A latch on a breaker's 20 mm output shaft holds the charged closing spring. Positions are (right, up) from the shaft's axis, seen from the front; depth runs forward from the latch's rear plane.

- Cam roller: 14 mm across, depth 0.5 to 7.5, stopped at (70.3, −16.6). It presses away from the shaft with 215 N.
- Release: 7.5° anticlockwise, by a coil pushing right with 80 N at (−8, −56), depth 40, or a hand rocker pushing down at (−74, −10), depth 10 to 16.
- An interlock finger at (−183, −50) must bar release against 1400 N from the rocker.
- Blocking pawl: M6 pivot (−122, −33), 5 mm stop pin (−136, −35.5), 5 mm spring post (−99, −25).
- Return spring's 5 mm pin: (−6.5, −45.5). A fixed 5 mm rest pin at (−29, 6.7) stops the tail.
- 10,000 operations; 600 a year.

A small coil must free a loaded hook, so the load itself mustn't turn the latch. The hook's face stands square to the line from shaft to roller, 79.3 mm out, and the roller's force passes through the shaft's axis. Mainly friction resists: at 0.15, 215 N × 0.15 × 79 mm = 2.5 N m, against the coil's 80 N × 56 mm = 4.5 N m.

The coil pushes 40 mm in front of the rear plane, on a long 6 mm pin. A hub 30 mm long keeps the 8 mm plate from tilting under that push.

The tail runs on to a toe above the interlock finger. With 1400 N on the rocker's pin, the toe carries about 570 N. Beside that pin the tail is 16 mm deep: 570 × 109 / 341 = 180 MPa.

Hub, hook, tail and both strike pins would otherwise be a welded stack, so the latch is investment cast. It is case hardened against wear, and hook face and bore are ground afterwards.

CAD program (build123d, mm):

```python
"""Closing latch. An investment casting whose long hub swings free on the output shaft; its hook stands in the way of the cam's roller. stock: as cast, on the hook's face."""

from math import acos, asin, atan2, cos, degrees, dist, hypot, radians, sin, sqrt
from build123d import *

def polar(centre, radius, angle):
    return (centre[0] + radius * cos(radians(angle)), centre[1] + radius * sin(radians(angle)))


def heading(start, end):
    return degrees(atan2(end[1] - start[1], end[0] - start[0]))


def swung(point, angle, pivot=(0, 0)):
    """Where a point of a lever lies when the lever stands at that angle on that pivot."""
    return polar(pivot, hypot(*point), heading((0, 0), point) + angle)


ZERO = (0, 0)
CAM_AXIS = (-163, 133)
PIVOT_Z = 172
OUTPUT_AXIS = (-228, PIVOT_Z)
SHAFT_D = 20
CAM_PIN_R = 23
CLOSE_ROLLER_D = 14
PAWL_TAIL = (37, 23)
PAWL_POST = (41, 0)
LATCH_T = 8
CLOSE_LINE = heading(OUTPUT_AXIS, CAM_AXIS) + degrees(asin(CAM_PIN_R / dist(OUTPUT_AXIS, CAM_AXIS)))
CLOSE_TAIL, CLOSE_TAIL_R, CLOSE_STRIKE, STRIKE_D, STRIKE_L, ROCKER_STRIKE_L, POST_D = (-302, 162), 8, (-236, 116), 6, 44, 18, 5
CLOSE_HUB, CLOSE_KNEE, CLOSE_TOE = (28, 30), (-338, 141), (-411, 128.4)  # the toe stands over the interlock's finger
BLOCK_PIVOT = (-350, 139)
BLOCK_REST = (-364, 136.5)
BLOCK_EAR = polar(BLOCK_PIVOT, 18, -45)
BLOCK_POST = polar(BLOCK_EAR, dist(PAWL_TAIL, PAWL_POST), 64)
CLOSE_HOOK = polar(ZERO, 46, heading(OUTPUT_AXIS, CLOSE_STRIKE))


def outline(points, plane=Plane.XY):
    """A polygon; a third number in a point rounds that corner, or chamfers it if negative."""
    with BuildSketch() as sketch:
        turning = sum(a[0] * b[1] - a[1] * b[0] for a, b in zip(points, [*points[1:], points[0]]))
        Polygon(*[p[:2] for p in points][::1 if turning > 0 else -1], align=None)
        for edge in sorted({p[2] for p in points if p[2:]} - {0}):
            eased = [v for v in sketch.vertices() if any(p[2:] == (edge,) and dist(p[:2], (v.X, v.Y)) < 1e-4 for p in points)]
            fillet(eased, edge) if edge > 0 else chamfer(eased, -edge)
    return plane * sketch.sketch


def contour(points):
    """Half the section of a round piece, as (radius, z)."""
    return outline(points, Plane.XZ)


def lever(*arms, plane=Plane.XY):
    """A lever's outline: each arm runs from one round end to another, (point, radius, point, radius)."""
    with BuildSketch() as sketch:
        for a, ra, b, rb in arms:
            way, spread = heading(a, b), degrees(acos((ra - rb) / dist(a, b)))
            with BuildLine():
                Line(polar(a, ra, way - spread), polar(b, rb, way - spread))
                ThreePointArc(polar(b, rb, way - spread), polar(b, rb, way), polar(b, rb, way + spread))
                Line(polar(b, rb, way + spread), polar(a, ra, way + spread))
                ThreePointArc(polar(a, ra, way + spread), polar(a, ra, way + 180), polar(a, ra, way - spread))
            make_face()
    return plane * sketch.sketch


def inside_corners(builder):
    """The upright edges in the hollow corners of a flat piece."""
    face = builder.faces().sort_by(Axis.Z)[0]
    metal = lambda p: sum(face.is_inside(polar((p.X, p.Y), 0.05, a)) for a in range(5, 360, 10))
    return [edge for edge in builder.edges().filter_by(Axis.Z) if metal(edge.center()) > 19]


def circles(d, places=(ZERO,), plane=Plane.XY):
    with BuildSketch() as sketch:
        with Locations(*places):
            Circle(d / 2)
    return plane * sketch.sketch


THROUGH = dict(amount=1200, both=True, mode=Mode.SUBTRACT)
LOOSE_BORE = SHAFT_D + 0.05
CLOSE_FACE = sqrt(dist(OUTPUT_AXIS, CAM_AXIS) ** 2 - CAM_PIN_R ** 2) + CLOSE_ROLLER_D / 2 + 0.05  # from a latch's pivot to the face of its hook


def strike_post(length):
    with BuildPart() as post:
        revolve(contour([(0, 0), (STRIKE_D - 1, 0), (STRIKE_D - 1, LATCH_T), (STRIKE_D / 2, LATCH_T, 1.5), (STRIKE_D / 2, length, 1), (0, length)]))
    return post.part


stock = 0

face, under, hub = CLOSE_FACE, CLOSE_ROLLER_D / 2 + 1, CLOSE_HUB[0] / 2
tail, strike, knee, toe, pivot, *pins = [(x - OUTPUT_AXIS[0], z - OUTPUT_AXIS[1])
                                         for x, z in (CLOSE_TAIL, CLOSE_STRIKE, CLOSE_KNEE, CLOSE_TOE, BLOCK_PIVOT, BLOCK_REST, BLOCK_POST)]
hook = [(0, -8), (50, under), (face + 2, under), (face - stock, 2.5 - 2.75 * stock), (face - stock, -2), (face + 6, -2), (face + 11, 6), (face + 6, 18), (0, 14)]
with BuildPart() as latch:
    extrude(outline([swung(p, CLOSE_LINE) for p in hook]), LATCH_T)
    extrude(lever((ZERO, 6, strike, 6), (ZERO, CLOSE_TAIL_R, tail, CLOSE_TAIL_R), (tail, CLOSE_TAIL_R, knee, 7.5), (knee, 7.5, toe, 6)), LATCH_T)
    extrude(circles(34), LATCH_T)
    fillet(inside_corners(latch), 2)
    revolve(contour([(0, 0), (hub + 2, 0), (hub + 2, LATCH_T), (hub, LATCH_T, 1.5), (hub, CLOSE_HUB[1]), (0, CLOSE_HUB[1])]))
    extrude(circles(SHAFT_D - 2 if stock else LOOSE_BORE), **THROUGH)
    if not stock:
        extrude(circles(POST_D, [CLOSE_HOOK, *pins]), **THROUGH)
        extrude(circles(6, [pivot]), **THROUGH)
    for pin, length in ((tail, ROCKER_STRIKE_L), (strike, STRIKE_L)):
        with Locations(pin):
            add(strike_post(length))

result = latch.part
```
